Design the seat between a robot's pedestal and the long steel bearer that carries its beam out to one side. Measure from the pedestal's centreline, positive toward the overhang.

1. The pedestal below is a box of 6 mm steel plate. Its upper rim runs from -185 to +472 mm and is 124 mm wide.
2. The bearer above is 120 mm wide, with a flat underside. It has M12 threads at -250 and +505 mm, each ±35 mm off the middle, and is screwed on from below.
3. The overhang presses down with 4 kN near the outer threads and lifts with 1.8 kN at the inner pair. A hit on the beam's end stop briefly adds 2.2 kN to each.
4. Any tilt of this seat is multiplied along a 2 m beam.
5. The bearer must come off again for repair. 120 sets a year.

Both pairs of screws lie outside the pedestal's rim, so their heads are reached from below, but the plate has to cantilever to them. I run it from -280 to +530 mm. If the 4 kN acts at the very edge, it is 58 mm from the rim and bends the plate with 230 N m. A section of 130 x 19 mm takes that at about 30 MPa; the inner end, 1.8 kN at 65 mm, sees half as much. A hit raises the outer end to about 46 MPa, still low for S235.

It is S235, laser-cut from 20 mm plate and welded to the pedestal. The top is then milled by 1 mm in the same job as the pedestal's foot, which removes the weld's distortion and makes the two seats parallel. The 130 mm width leaves a 3 mm ledge along each side wall for the weld. The four holes are 13.5 mm, plain clearance for M12.

The model, in CadQuery:

```python
"""Top plate. x = 0 is the pedestal's centreline, but x runs away from the overhang, so the brief's +530 is -530 here; z = 0 is the underside."""

import cadquery as cq

CLEAR = {3: 3.4, 4: 4.5, 5: 5.5, 6: 6.6, 8: 9, 10: 11, 12: 13.5, 16: 17.5}
FACING = 1  # milled off the foot, the top plate and both faces of the bearer after welding
TOP_X, TOP_W, TOP_T = (-530, 280), 130, 20 - FACING
TOP_BOLT_X, TOP_BOLT_SPAN = (-505, 250), 70
TOP_BOLTS = [(x, b * TOP_BOLT_SPAN / 2) for x in TOP_BOLT_X for b in (1, -1)]

stock = 0

result = (
    cq.Workplane("XY")
    .center(sum(TOP_X) / 2, 0)
    .rect(TOP_X[1] - TOP_X[0], TOP_W)
    .extrude(TOP_T + stock)
    .edges("|Z")
    .fillet(5)
    .faces(">Z")
    .workplane(origin=(0, 0, 0))
    .pushPoints(TOP_BOLTS)
    .hole(CLEAR[12])
)
```
